A two-cell battery holder stands on its long edge on a robot's base plate, and needs holding upright from behind. 200 a year.

Datum: centre line, the holder's back face (y = 0, positive to the rear) and the plate's top (z = 0), in mm. The holder is 77 long and 41 high and rests on the plate. M3 screws come back through it at x −18, z 10.5 and x 18, z 30.5. From below the plate, M3 screws come up at (±19.5, 9.5); no spanner reaches in above them.

Keep clear of a servo that stands from x 1.9 to 14.1, starting at y 3.9, and of two standoffs whose inner faces are at x ±24.75, y 9. A deck edge runs across behind at y 1.7, from z 15 to 18, and may be leaned on.

Users press cells in from the front with up to 40 N, the upper one at z 30.5.

I make it an upright, 48 wide and 35.5 high, on two lugs bent back in one stroke. It is laser-cut from 1.5 mm 5052 aluminium.

The lugs are 9 wide and 14 long, one each side of the servo, and stop 0.75 short of the standoffs. Each has a 4.2 hole for an M3 clinch nut, so the screws tighten from below with nothing to hold above. The 30 wide notch between the lugs rises 5.5, past the 3 mm that the bend takes up, so each lug folds without tearing.

Pressing in the upper cell gives 40 N × 30 mm = 1.2 N m. The two lugs alone would see about 175 MPa at the bend, close to this alloy's yield. The upright's rear face therefore stays flat at y 1.5, and meets the deck's edge after 0.2 mm of give.

The holder's screw holes are 3.8, so that it can settle on the plate before they are tightened.

The part in build123d (millimetres):

```python
"""Battery bracket. An upright behind the cell holder on two lugs"""

from build123d import *

ALUMINIUM = 1.5
BEND_R = 1.5
CLINCH_HOLE = 4.2  # M3 self-clinching nut
CORNER_R = 1.5
HOLDER_W = 41
HOLDER_HOLES = [(-18, -10), (18, 10)]
HOLDER_HOLE = 3.8  # lets the holder settle on the base
BRACKET_W, BRACKET_H = 48, 35.5
LUG_W, LUG_L = 9, 14
BRACKET_NOTCH = 5.5
LUG_HOLES = [(way * (BRACKET_W - LUG_W) / 2, 9.5) for way in (-1, 1)]

with BuildPart() as bracket:
    with BuildSketch(Plane.YZ) as section:
        Polygon((0, 0), (LUG_L, 0), (LUG_L, ALUMINIUM), (ALUMINIUM, ALUMINIUM), (ALUMINIUM, BRACKET_H), (0, BRACKET_H), align=None)
        fillet(section.vertices().sort_by_distance((0, 0, 0))[0], BEND_R + ALUMINIUM)
        fillet(section.vertices().sort_by_distance((ALUMINIUM, ALUMINIUM, 0))[0], BEND_R)
    extrude(amount=BRACKET_W / 2, both=True)
    with BuildSketch(Plane.XZ):  # the servo stands between the lugs
        RectangleRounded(BRACKET_W - 2 * LUG_W, 2 * BRACKET_NOTCH, CORNER_R)
    extrude(amount=-LUG_L, mode=Mode.SUBTRACT)
    fillet(bracket.edges().filter_by(Axis.Y).group_by(Axis.Z)[-1], CORNER_R)
    fillet(bracket.edges().filter_by(Axis.Z).group_by(Axis.Y)[-1], CORNER_R)
    with Locations(*LUG_HOLES):
        Hole(CLINCH_HOLE / 2)
    with Locations(Plane.XZ):
        with Locations(*[(x, HOLDER_W / 2 + z) for x, z in HOLDER_HOLES]):
            Hole(HOLDER_HOLE / 2)

result = bracket.part
```
